Two of these stop a 3 kg battery from sliding along its cradle in a delivery robot; the rear one also holds it down, and a technician takes that one off by hand to change the pack. With the datum on the cradle's floor under the pack's middle, the pack ends at 118 mm and fills the height from 3 to 59 mm. M4 threads lie below the floor at 135 mm, 24 mm to each side. On the rear end, a plug 16 mm wide sits 50 mm to one side, and a pull loop 15 mm wide 50 mm to the other; both must stay free. Foam pads, 6 mm thick and 76 × 30 mm, go between and are squeezed to 4.5 mm. A 3 g knock brings 90 N. A shelf hangs 68 mm above the floor. Make 2,400 a year.

One strip with three flats does both jobs: a foot on the cradle, a wall behind the pack's end and a flange over its top. The same piece serves front and rear.

The width follows from the plug and the loop. Their inner edges lie 42 and 42.5 mm from the middle, so a 78 mm strap leaves 3 mm beside the plug and 3.5 mm beside the loop, and still backs the whole pad.

Wall and flange stand 4.5 mm off the pack, which squeezes the pads by a quarter and keeps the pack from rattling. The flange reaches 37 mm inward from the wall, enough for the pad's 30 mm.

A knock of 90 N at the pack's mid height, 30 mm above the foot, gives 2.7 N m. In 2 mm sheet, 78 × 2²/6 = 52 mm³, so 52 MPa at the root of the wall. The foot bears more at its screws, where two 5 mm holes leave 68 mm of width and 45 mm³: 60 MPa from that knock, and 65 MPa if the pack jumps and pushes the rear flange up with 90 N, 32.5 mm inside the screws. All this is well within DC01.

The screw holes lie 10.5 mm outside the wall, so a knurled head of 16 mm can be turned by hand. It is laser cut, bent twice, tumbled for safe edges and zinc plated.

The model, in FreeCAD:

```python
"""Battery strap."""

import FreeCAD as App
import Part
from FreeCAD import Vector

CASTOR_H = 80
BRIDGE_T = 4
BRIDGE_TOP = CASTOR_H + BRIDGE_T
SHEET = 2
BATTERY = (124, 236, 56)
PAD_FITTED = 4.5
CRADLE_T = 1.5
STRAP_SCREWS = (24, 135)
RUNNER = (24, 230, 3)
CRADLE_TOP = BRIDGE_TOP + CRADLE_T
BATTERY_Z = CRADLE_TOP + RUNNER[2]
STRAP_Y, STRAP_Z = BATTERY[1] / 2 + PAD_FITTED, BATTERY_Z + BATTERY[2] + PAD_FITTED
SIDES = (-1, 1)


def holes(points, d, reach=6):
    """Holes that reach so far to each side of the XY plane."""
    return [Part.makeCylinder(d / 2, 2 * reach, Vector(x, y, -reach)) for x, y in points]


def folded(corners, y0, y1):
    """Sheet from y0 to y1 with the outline (x, z, radius), square at its first and last corners."""
    spots = [Vector(x, y0, z) for x, z, r in corners]
    edges = []
    last = spots[-1]
    for i, (x, z, r) in enumerate(corners):
        p = spots[i]
        if r == 0:
            edges.append(Part.LineSegment(last, p).toShape())
            last = p
            continue
        u = (spots[i - 1] - p).normalize()
        v = (spots[i + 1] - p).normalize()
        start, end = p + u * r, p + v * r
        middle = p + (u + v) * r - (u + v).normalize() * r
        edges.append(Part.LineSegment(last, start).toShape())
        edges.append(Part.Arc(start, middle, end).toShape())
        last = end
    return Part.Face(Part.Wire(edges)).extrude(Vector(0, y1 - y0, 0))


wall, top = STRAP_Y + SHEET / 2, STRAP_Z - CRADLE_TOP + SHEET / 2
foot, half = STRAP_SCREWS[1] + 8, SHEET / 2

# bent to an inside radius of one thickness
strap = folded([
    (foot, 0, 0),
    (wall - half, 0, 2 * SHEET),
    (wall - half, top - half, SHEET),
    (wall - 38, top - half, 0),
    (wall - 38, top + half, 0),
    (wall + half, top + half, 2 * SHEET),
    (wall + half, SHEET, SHEET),
    (foot, SHEET, 0),
], -39, 39)
strap = strap.cut(holes([(STRAP_SCREWS[1], s * STRAP_SCREWS[0]) for s in SIDES], 5))

result = strap
Part.show(result)
```
